A toy-sized robot's face stands on its chest, and the two 3 mm plates only butt together at the chin. This part joins them from behind. Heights are from the chin line, x from the midline, in mm.

- Two upright ribs flank it: inner faces at x ±16.5, 3 thick, with notches 8.3 high centred at 9.5.
- The display in the chest reaches up to -16.5.
- The range finder's crystal, behind the face, starts at 36.
- A 12 mm round buzzer passes through at height 25.5.
- The face has an open mouth: a circle's segment 21.5 wide, hanging 4.8 down from 11.5. This part must not show in it.
- A hand pushes the face back with 30 N at 45.5. The ribs share this load.
- Quantity: 50 a year.

A lap plate does this job: glue on a wide face is far stronger than glue on a 3 mm edge. I cut it from 3 mm plywood by laser, like any flat part at this quantity.

It fills the height there is, from -16 to 35. That gives 16 mm of lap on the chest and 35 mm on the face. Between the ribs it is 32.7 mm wide. Alone at the chin it would see 30 × 45.5/(32.7 × 3²/6) = 28 MPa, so I tie it to the ribs to share the load. Tabs 8 mm high run out to 38.7 mm overall and lock into their notches. They sit at the height of the mouth, where the opening takes most of the width.

The mouth is cut about 0.5 mm larger all round than the face's, so its edge stays hidden. A 12.3 mm hole guides the buzzer's rear half. The upper corners are rounded to 3 mm.

The part in CadQuery (millimetres):

```python
"""Neck. Splice behind chest and face, tabbed into the ribs; it starts over the matrix and takes the buzzer's rear half.
The origin is the middle of the lower edge, 16 under the chin line; the constants give heights over the floor, where the chin line is at 92.5"""

import cadquery as cq

T = 3  # plywood
PLAY = 0.3  # of a tab in its slot, and of a module in its window
CORNER_R = 1
INNER_X = 19.5  # outer faces of the ribs, from the midline
RIB_GAP = 2 * (INNER_X - T)  # between the ribs
NOSE_Z = 118
NOSE_D = 12
MOUTH_Z, MOUTH_W, MOUTH_H = 104, 21.5, 4.8
MATRIX = 32
MATRIX_Z = 60
NECK_FOOT, NECK_TOP, NECK_TAB_Z, NECK_TAB = MATRIX_Z + MATRIX / 2 + 0.5, 127.5, 102, 8


def mouth(more=0):
    """The smile: a circle's segment that hangs from its chord."""
    return (
        cq.Workplane("XY")
        .moveTo(MOUTH_W / 2 + 2 * more, more)
        .lineTo(-MOUTH_W / 2 - 2 * more, more)
        .threePointArc((0, -MOUTH_H - more), (MOUTH_W / 2 + 2 * more, more))
        .close()
        .extrude(T)
        .edges("|Z")
        .fillet(0.5)
    )


tabs = (
    cq.Workplane("XY")
    .center(0, NECK_TAB_Z - NECK_FOOT)
    .rect(2 * INNER_X - PLAY, NECK_TAB)
    .extrude(T)
)

neck = (
    cq.Workplane("XY")
    .box(RIB_GAP - PLAY, NECK_TOP - NECK_FOOT, T, centered=(True, False, False))
    .edges("|Z and >Y")
    .fillet(3 * CORNER_R)
    .union(tabs)
    .moveTo(0, NOSE_Z - NECK_FOOT)
    .circle((NOSE_D + PLAY) / 2)
    .cutBlind(T)
    .cut(mouth(0.5).translate((0, MOUTH_Z - NECK_FOOT, 0)))
)

result = neck
```
